Please design the housing that keeps dust off a shoulder motor, 600 a year. Use r outward from the robot's axis, z up from the shoulder axis, and t along that axis. The motor's centre is at r 140, z 0. It runs from t 182 to 352, 100 mm square with corners on 135, turned by 45°. Two plugs at t 283 and 333 point up and inward and reach 102 mm from its centre. The open end of a casting lies at t 155. Its outline runs roughly through (r, z) = (254, 139), (0, 139), (2, 66), (48, 15), (50, -22), (142, -98), (188, -91), (229, -76), (251, 30). It has M4 threads at (241, 125), (124, 125), (221, -68.5) and (11, 125). A foam gasket there is to be squeezed from 1.5 to 1 mm. Stay within 500 mm of the robot's axis. The motor heats the inside to about 73 °C. Fitters take it off for repairs.

Moulded ABS suits a closed shape 216 mm deep, which is too deep to form from sheet, and 600 a year carry a simple two-plate mould. The mould parts at the rim, and all sides draw in toward the far end.

The wall is 3 mm. The rim follows the casting's outline a little inside it and starts at t 156, which leaves the gasket its 1 mm. The deep part narrows to a diamond round the turned motor, with a lobe up and inward for the plugs. It ends at t 372, with 17 mm of air behind the motor.

Warm ABS creeps under a screw head. So each of the four bosses has a 6 mm bore for a metal sleeve 10 mm long, which stands on the casting and takes the screw's force. The sleeve also sets the gasket's squeeze, however hard a fitter tightens. There are no vents, because of the dust.

CAD program (CadQuery, mm):

```python
"""Motor cover."""

import math
import cadquery as cq

MOUTH_T = 155
COVER_WALL = 3
GASKET_GAP = 1
COVER_FLANGE_T, COVER_SIDE_T, COVER_END_T, COVER_BEVEL = 165, 364, 372, 8
COVER_FLANGE = [(251.5, 134.5, 10), (1, 134.5, 10), (2.5, 66, 20), (48.5, 15, 20), (50.5, -21.5, 15), (142, -97.5, 8), (188, -90.5, 220), (228.5, -75.5, 6), (249.5, 30, 900)]
COVER_ROOT = [(250.3, 105, 8), (113, 105, 8), (87, 133.5, 8), (3.5, 133.5, 42), (4, 67, 20), (50, 15.5, 20), (52, -21, 15), (143, -96.5, 10), (233.8, -45, 10), (248.8, 31, 730)]
COVER_BLEND = [(250.5, 107.5, 8), (114.5, 107.5, 8), (90, 133.7, 8), (3, 133.7, 42), (3.4, 66.6, 20), (49.4, 15.3, 20), (51.4, -21.3, 15), (143.5, -96.7, 10), (233.2, -48.5, 10), (249, 31, 730)]
COVER_END = [(222, 96, 16), (114, 99, 10), (73, 128, 15), (17, 128, 30), (12, 80, 28), (63, 27, 20), (66, -22, 18), (143, -83, 16), (207, -41, 16), (219, 30, 500)]
COVER_SCREWS = [(241, 125), (124, 125), (221, -68.5), (11, 125)]
COVER_BOSS_D = 9.6
LIMITER_D = 6


def across(t):
    """The plane of r and z at t; its normal points away from the motor."""
    return cq.Plane(origin=(0, t, 0), xDir=(1, 0, 0), normal=(0, -1, 0))


def rounded(corners):
    outline = cq.Wire.makePolygon([cq.Vector(u, v, 0) for u, v, _ in corners], close=True)
    face = cq.Face.makeFromWires(outline)
    for u, v, radius in corners:
        if radius:
            corner = cq.Vector(u, v, 0)
            nearest = min(face.Vertices(), key=lambda p: (p.Center() - corner).Length)
            face = face.fillet2D(radius, [nearest])
    return face


def inset(corners, by):
    """The outline that lies parallel inside another."""
    inner = []
    for a, b, c in zip([corners[-1], *corners], corners, [*corners[1:], corners[0]]):
        p = cq.Vector(b[0] - a[0], b[1] - a[1], 0).normalized()
        q = cq.Vector(c[0] - b[0], c[1] - b[1], 0).normalized()
        shift = cq.Vector(-p.y - q.y, p.x + q.x, 0) * (by / (1 + p.dot(q)))
        inner.append((b[0] + shift.x, b[1] + shift.y, b[2] and max(b[2] - math.copysign(1, p.cross(q).z) * by, 1)))
    return inner


def ruled_loft(rows):
    """A solid with straight sides through the outlines, each given with its t."""
    wires = [rounded(c).moved(cq.Location(across(t))).outerWire() for t, c in rows]
    return cq.Workplane(obj=cq.Solid.makeLoft(wires, True).clean())


def cover_shell(wall):
    """The cover's deep part: its skin, or with a wall the room inside it."""
    bevel = wall * math.tan(math.radians(22.5))
    rows = [(COVER_FLANGE_T - 0.5 - wall, inset(COVER_BLEND, wall)), (COVER_FLANGE_T + 3 - bevel, inset(COVER_ROOT, wall)),
            (COVER_SIDE_T - bevel, inset(COVER_END, wall)), (COVER_END_T - wall, inset(COVER_END, COVER_BEVEL + bevel))]
    return (
        ruled_loft(rows)
        .edges()
        .filter(lambda e: e.BoundingBox().ylen < 0.1 and e.Center().y > COVER_SIDE_T - 5)
        .fillet(7 - wall)
    )


def cover_skin():
    rim = MOUTH_T + GASKET_GAP
    flange = ruled_loft([(rim, COVER_FLANGE), (COVER_FLANGE_T, inset(COVER_FLANGE, 0.2))])
    return flange.union(cover_shell(0))


def cover_room():
    mouth = ruled_loft([(MOUTH_T - 1, inset(COVER_FLANGE, COVER_WALL - 0.1)), (COVER_FLANGE_T - COVER_WALL, inset(COVER_FLANGE, COVER_WALL + 0.1))])
    return mouth.union(cover_shell(COVER_WALL))


def cover_boss():
    """It passes through the gasket. The metal sleeve in it takes the screw's force and sets the gasket's squeeze."""
    return cq.Solid.makeCone(
        COVER_BOSS_D / 2 - 0.15, COVER_BOSS_D / 2, COVER_FLANGE_T - MOUTH_T - 1,
        pnt=cq.Vector(0, 0, 0), dir=cq.Vector(0, 0, -1),
    )


boss = cover_boss()
bosses = (
    cq.Workplane(across(MOUTH_T))
    .pushPoints(COVER_SCREWS)
    .eachpoint(lambda loc: boss.moved(loc), useLocalCoordinates=True)
)
limiters = (
    cq.Workplane(across(MOUTH_T))
    .pushPoints(COVER_SCREWS)
    .circle(LIMITER_D / 2)
    .extrude(-(COVER_FLANGE_T - MOUTH_T))
)

result = cover_skin().cut(cover_room()).union(bosses).cut(limiters)
```
